- Holds one thruster under the lower cage ring of an underwater vehicle.
- Datum: z = 0 at the flat undersides of two ring clamps, z up; origin straight above the thruster's middle, x along its heading.
- Clamp screws, M5: (-14.1, 11.6), (-39.6, -16.6), (39.8, -27.2) and (21.0, -60.2).
- The thruster's middle lies at z = -77, its nose 30° down. Its mounting face is centred on (31.0, 0, -23.3), parallel to its axis and 62 mm from it, with four M3 threads on a 19 mm square.
- Thrust about 50 N either way, along the axis; the thruster weighs 0.53 kg.
- Sea water, and knocks when the vehicle is landed.
- 16 a year.

The clamps are level and the thruster's foot leans by 30°, so one bend joins them. I cut a 6 mm blank of 5052, which bends well and stands sea water, and turn down a tab 32 mm wide. The inner bend radius is 9 mm, one and a half times the thickness.

The tab is cut from beside the clamp area, with a 3 mm gap along one edge. Reliefs run 6 mm behind the bend line, so the bend doesn't tear the flat part. The holes are drilled to suit both neighbours: 5.5 mm at the clamps and 3.4 mm at the foot.

Thrust acts 65 mm from the middle of the tab's thickness: 50 N × 65 mm = 3.3 N m on 192 mm³, or 17 MPa. The sheet yields near 190 MPa, so the bracket stands roughly eleven times the thrust. That reserve is for knocks.

The model, in CadQuery:

```python
"""Lower thruster bracket."""

import math
import cadquery as cq

UPRIGHT_R = 335
UPRIGHT_T = 8
BLADE_T = 6                                     # the cage arm, between two uprights
ARC_OFF = BLADE_T / 2 + UPRIGHT_T               # a ring arc runs from upright to upright
ARC_R = UPRIGHT_R - ARC_OFF
CLAMP_H = 17
CLAMP_PITCH = 38
CLAMP_ANGLES = (30, 42.5)
THRUSTER_R, THRUSTER_ANGLE, THRUSTER_RISE, THRUSTER_HEADING, THRUSTER_PITCH = 320, 34, 94, 162, 30
FOOT_DROP = 62
FOOT_PITCH = 19
BRACKET_T, BRACKET_BEND_R, BRACKET_TAB, BRACKET_RIM = 6, 9, 32, 8
CLEAR = {3: 3.4, 4: 4.5, 5: 5.5, 6: 6.6, 8: 9}


def polar(r, angle, about=(0, 0)):
    return (about[0] + r * math.cos(math.radians(angle)), about[1] + r * math.sin(math.radians(angle)))


def outline(points, plane="XY"):
    """A closed wire through (x, y) corners, the first one sharp; a third figure rounds that corner."""
    wire = cq.Workplane(plane).moveTo(*points[0])
    for before, here, after in zip(points, points[1:], [*points[2:], points[0]]):
        if len(here) == 2:
            wire = wire.lineTo(*here)
            continue
        p = cq.Vector(*here[:2])
        a, b = (cq.Vector(*before[:2]) - p).normalized(), (cq.Vector(*after[:2]) - p).normalized()
        half = math.acos(a.dot(b)) / 2
        reach = here[2] / math.tan(half)
        start, end = p + a * reach, p + b * reach
        middle = p + (a + b).normalized() * (here[2] / math.sin(half) - here[2])
        wire = wire.lineTo(start.x, start.y).threePointArc((middle.x, middle.y), (end.x, end.y))
    return wire.close()


CLAMP_SCREWS = (-CLAMP_PITCH / 2, CLAMP_PITCH / 2)
STATION = cq.Plane((*polar(THRUSTER_R, THRUSTER_ANGLE), 0), (*polar(1, THRUSTER_HEADING), 0), (0, 0, 1))
CLAMP_HOLES = [STATION.toLocalCoords(cq.Vector(*polar(ARC_R + x, a, (ARC_OFF, ARC_OFF)), 0)).toTuple()[:2] for a in CLAMP_ANGLES for x in CLAMP_SCREWS]
TILT = math.radians(THRUSTER_PITCH)
FOOT_RISE = THRUSTER_RISE - FOOT_DROP * math.cos(TILT) - CLAMP_H - BRACKET_T
FOOT_RUN = FOOT_RISE / math.sin(TILT) - BRACKET_BEND_R * math.tan(TILT / 2)         # from the end of the bend to the middle of the foot
BEND_X = FOOT_DROP * math.sin(TILT) - FOOT_RISE / math.tan(TILT) - BRACKET_BEND_R * math.tan(TILT / 2)


def bracket_base():
    """The corners of the flat part, round the four clamp screws, with a relief beside the tab."""
    (ax, ay), (bx, by), (cx, cy), (dx, dy) = CLAMP_HOLES
    rim, tab = BRACKET_RIM, BRACKET_TAB / 2
    return [(BEND_X, tab), (BEND_X, -tab), (BEND_X - BRACKET_T, -tab, 1.4), (BEND_X - BRACKET_T, -tab - 3, 1.4), (cx + rim + 4, -tab - 3, 3), (cx + rim + 4, cy - 4, 6), (dx + 4, dy - rim - 4, 8),
            (bx - rim - 2, by - 4, 8), (bx - rim - 2, by + 6, 6), (ax - 6, ay + rim + 1, 8), (BEND_X - BRACKET_T, ay + rim + 1, 3), (BEND_X - BRACKET_T, tab)]


def bracket_tab(start=0):
    tab = BRACKET_TAB / 2
    return [(start, -tab), (FOOT_RUN + tab, -tab, 4), (FOOT_RUN + tab, tab, 4), (start, tab)]


TAB_FACE = cq.Plane(
    origin=(BEND_X + BRACKET_BEND_R * math.sin(TILT), 0, BRACKET_T + BRACKET_BEND_R * (1 - math.cos(TILT))),
    xDir=(math.cos(TILT), 0, math.sin(TILT)),
    normal=(-math.sin(TILT), 0, math.cos(TILT)),
)


def make_upper_bracket():
    centre = BRACKET_T + BRACKET_BEND_R
    base = outline(bracket_base()).extrude(BRACKET_T)
    bend = (
        cq.Workplane("YZ", origin=(BEND_X, 0, 0))
        .center(0, BRACKET_T / 2)
        .rect(BRACKET_TAB, BRACKET_T)
        .revolve(THRUSTER_PITCH, (0, centre - BRACKET_T / 2), (-1, centre - BRACKET_T / 2))
    )
    tab = outline(bracket_tab(), TAB_FACE).extrude(-BRACKET_T)
    clamp_holes = (
        cq.Workplane("XY", origin=(0, 0, -1))
        .pushPoints(CLAMP_HOLES)
        .circle(CLEAR[5] / 2)
        .extrude(BRACKET_T + 2)
    )
    foot_holes = (
        cq.Workplane(TAB_FACE)
        .workplane(offset=1)
        .center(FOOT_RUN, 0)
        .rarray(FOOT_PITCH, FOOT_PITCH, 2, 2)
        .circle(CLEAR[3] / 2)
        .extrude(-(BRACKET_T + 2))
    )
    return base.union(bend).union(tab).cut(clamp_holes).cut(foot_holes)


result = make_upper_bracket().mirror("XY")
```
